This part joins a vacuum pad's backing disc to the rod above it. The datum is the disc's top face, on the rod's axis.

- Disc: a centring recess 35 mm across and 2 mm deep. Four M6 screws come up on a 44 mm circle, at 45 degrees and every 90 degrees, and reach 10 mm above the datum. A 4 x 10 mm dowel on that circle, at 90 degrees, stands 4 mm into the disc.
- Rod: a 15.8 mm shank ending 31 mm up in a 90 degree cone, then M14 x 1.5 from 25 mm above to 1 mm below the datum.
- Lock nut: 21 mm across flats, 7 mm thick, tightened from below by socket to 25 N m. It stays above the datum.
- Spring: 17 mm inside, 21 mm outside, standing on top at 41 mm.
- Loads: 2,000 N pull, or 500 N sideways 25 mm below the datum.
- 1,500 a year.

Two diameters do the work: a 58 mm base, 24 mm high, covers the screw circle, and a 25 mm neck carries the spring. Both are turned as one from 6061-T6 bar.

The neck's bore is 15.875 mm and 10 mm deep, close round the shank, so that bending stays off the thread. At its mouth 500 N × 66 mm = 33 N m; over the neck's 1,285 mm³ that is 26 MPa.

Below the cone, 17 mm of the rod's thread engages. The lock nut jams against the roof of a pocket 31 mm across and 8 mm deep, which leaves a socket 3.4 mm round the nut's corners.

A 34.9 mm spigot, 1.8 mm long, centres the hub without touching the recess's floor. The screw holes have 13 mm of thread, of which 10 mm is used. The dowel's hole is undersize for a press fit. A blind 8 mm side hole takes a bar that holds the hub against the 25 N m.

The part in build123d (millimetres):

```python
"""Hub. Hub and neck, turned as one; origin on the face that bears on the disc."""

from math import cos, radians, sin, tan
from build123d import *

SPIGOT_D = 35
SPIGOT_PLAY = 0.1
SPIGOT_H = 1.8
BOLT_CIRCLE, BOLTS, BOLT_START = 44, 4, 45
BOLT_D = 6
BOLT_TAP = 5
BOLT_THREAD = 13
BOLT_DRILLED = 16
DOWEL_D, DOWEL_L, DOWEL_OUT, DOWEL_ANGLE = 4, 10, 4, 90  # clocks the hub
DOWEL_DRILL = 3.8
DOWEL_GRIP = 0.02
HUB_D, HUB_H, HUB_EDGE = 58, 24, 1.5
NECK_D, NECK_H, NECK_EDGE, NECK_ROOT = 25, 17, 1, 0.8
SIDE_D, SIDE_Z = 8, 12.5  # takes the bar that holds the hub while rod and lock nut are tightened
SIDE_DEPTH = 11
PILOT_D, PILOT_H = 15.875, 10  # 5/8 inch bore round the rod's plain shank, which keeps bending off its thread
POCKET_D, POCKET_H = 31, 8  # room for the lock nut and its socket
END_D = 14
BREAK, FINE_BREAK = 0.5, 0.3  # edge breaks and lead-ins
NECK_TOP = HUB_H + NECK_H
SEAT_H = NECK_TOP - PILOT_H
DOWEL_REAMED = DOWEL_L - DOWEL_OUT


def polar(r, angle):
    return r * cos(radians(angle)), r * sin(radians(angle))


DOWEL_XY = polar(BOLT_CIRCLE / 2, DOWEL_ANGLE)


def corners(sketch, *points):
    """The sketch's vertices at these points."""
    return [sketch.vertices().sort_by_distance((*p, 0))[0] for p in points]


def drilled(d, depth):
    """A blind hole from z = 0 down, with the point of a 140 degree drill."""
    with BuildPart(mode=Mode.PRIVATE) as hole:
        with BuildSketch(Plane.XZ):
            Polygon((0, 0), (0, -depth - d / 2 * tan(radians(20))), (d / 2, -depth), (d / 2, 0), align=None)
        revolve(axis=Axis.Z)
    return hole.part


hub_r, neck, spigot, pocket, pilot, thread = HUB_D / 2, NECK_D / 2, (SPIGOT_D - SPIGOT_PLAY) / 2, POCKET_D / 2, PILOT_D / 2, END_D / 2
with BuildPart() as hub:
    with BuildSketch(Plane.XZ) as section:
        Polygon((spigot, -SPIGOT_H), (spigot, 0), (hub_r, 0), (hub_r, HUB_H), (neck, HUB_H), (neck, NECK_TOP), (pilot, NECK_TOP),
                (pilot, SEAT_H), (thread, SEAT_H - pilot + thread), (thread, POCKET_H), (pocket, POCKET_H), (pocket, -SPIGOT_H), align=None)
        fillet(corners(section, (hub_r, HUB_H)), HUB_EDGE)
        fillet(corners(section, (neck, HUB_H)), NECK_ROOT)
        fillet(corners(section, (neck, NECK_TOP)), NECK_EDGE)
        chamfer(corners(section, (hub_r, 0), (spigot, -SPIGOT_H), (pocket, -SPIGOT_H)), BREAK)
        chamfer(corners(section, (pilot, NECK_TOP)), FINE_BREAK)
    revolve(axis=Axis.Z)
    with Locations(Plane.XY.reverse()):
        with PolarLocations(BOLT_CIRCLE / 2, BOLTS, BOLT_START):
            CounterSinkHole(BOLT_D / 2, BOLT_D / 2 + FINE_BREAK, BOLT_THREAD, counter_sink_angle=60)
            add(drilled(BOLT_TAP, BOLT_DRILLED), mode=Mode.SUBTRACT)
    with Locations(Pos(*DOWEL_XY) * Rot(180, 0, 0)):
        CounterSinkHole((DOWEL_D - DOWEL_GRIP) / 2, DOWEL_D / 2 + FINE_BREAK, DOWEL_REAMED, counter_sink_angle=60)
        add(drilled(DOWEL_DRILL, DOWEL_REAMED + 1), mode=Mode.SUBTRACT)
    with Locations(Pos(0, -hub_r, SIDE_Z) * Rot(90, 0, 0)):
        CounterSinkHole(SIDE_D / 2, SIDE_D / 2 + BREAK, SIDE_DEPTH, counter_sink_angle=90)
        add(drilled(SIDE_D, SIDE_DEPTH), mode=Mode.SUBTRACT)

result = hub.part
```
